Each leg of our exhibition figure is a steel tube that stands upright on a flat steel sole. Please design the piece that joins them.

Datum is the sole's upper face, on the leg's axis. The sole is 7.94 mm thick and has a Ø30.3 hole there; nothing may show below it. The tube is 25.4 × 3 mm, with its lower end turned to Ø25 over 27 mm. It must stand square to the sole by itself before it is fixed for good.

A visitor's push at the head bends the joint with 205 N·m, in any direction. The plastic foot cover leaves 34 mm of height above the sole, but from 20 mm up only in a hollow 38 mm wide. Sole, joint and tube are coated together afterwards. We need eight a year.

The joint is permanent and takes 205 N·m, so I weld it, and choose S355, which welds readily to the steel sole and tube. It is round throughout and is turned from bar.

A Ø30 pilot, 6 mm long, centres it in the sole and stays inside the 7.94 mm plate. The Ø38 foot leaves a 4 mm ledge that sits on the sole and squares the socket.

The bore is Ø25.05 and 27 mm deep, so the whole turned end of the tube is guided before welding. A floor 3 mm above the datum carries the tube's end, and a Ø19 hole through it vents the tube.

The wall is 6.5 mm at the foot, where 205 N·m ÷ 4,370 mm³ gives 47 MPa, and tapers to 4.5 mm at the mouth. At 30 mm high, and no wider than Ø36 from 20 mm up, it stays clear of the foot cover.

Two TIG fillets, all round, carry the load. At the Ø38 foot, 5 mm legs give 205 N·m ÷ 4,400 mm³, or 47 MPa in the throat. At the mouth, 3 mm legs give 205 N·m ÷ 1,130 mm³, or 181 MPa, where a fillet in S355 may bear some 240 MPa. That bead ends 33 mm above the sole, 1 mm under the foot cover, so it must not be made larger.

CAD program (build123d, mm):

```python
"""Leg socket."""

from build123d import *

SLIDE = 0.05  # play of machined seats
EDGE = 0.5  # lead-in chamfer
SOLE_T = 7.94
CORE_SEAT = 25
LEG_SOCKET, LEG_SOCKET_TOP, LEG_SOCKET_H, LEG_SOCKET_FLOOR = 38, 34, 30, 3  # it holds the tube square to the sole
LEG_SOCKET_PILOT, LEG_SOCKET_PILOT_H, LEG_SOCKET_VENT = 30, 6, 19


def profile(*points, plane=Plane.XZ):
    """A closed outline; a third number is the radius of an arc that ends at that point (negative: it turns left)."""
    with BuildSketch(plane) as outline:
        with BuildLine():
            for a, b in zip(points, points[1:] + points[:1]):
                RadiusArc(a[:2], b[:2], b[2]) if len(b) > 2 else Line(a[:2], b[:2])
        make_face()
    return outline.sketch


vent, pilot, r, top, seat = LEG_SOCKET_VENT / 2, LEG_SOCKET_PILOT / 2, LEG_SOCKET / 2, LEG_SOCKET_TOP / 2, (CORE_SEAT + SLIDE) / 2
with BuildPart() as socket:
    revolve(profile((vent, -LEG_SOCKET_PILOT_H), (pilot - EDGE, -LEG_SOCKET_PILOT_H), (pilot, EDGE - LEG_SOCKET_PILOT_H), (pilot, 0), (r, 0), (r, SOLE_T), (top, LEG_SOCKET_H),
                    (seat + EDGE, LEG_SOCKET_H), (seat, LEG_SOCKET_H - EDGE), (seat, LEG_SOCKET_FLOOR), (vent, LEG_SOCKET_FLOOR)), Axis.Z)

result = socket.part
```
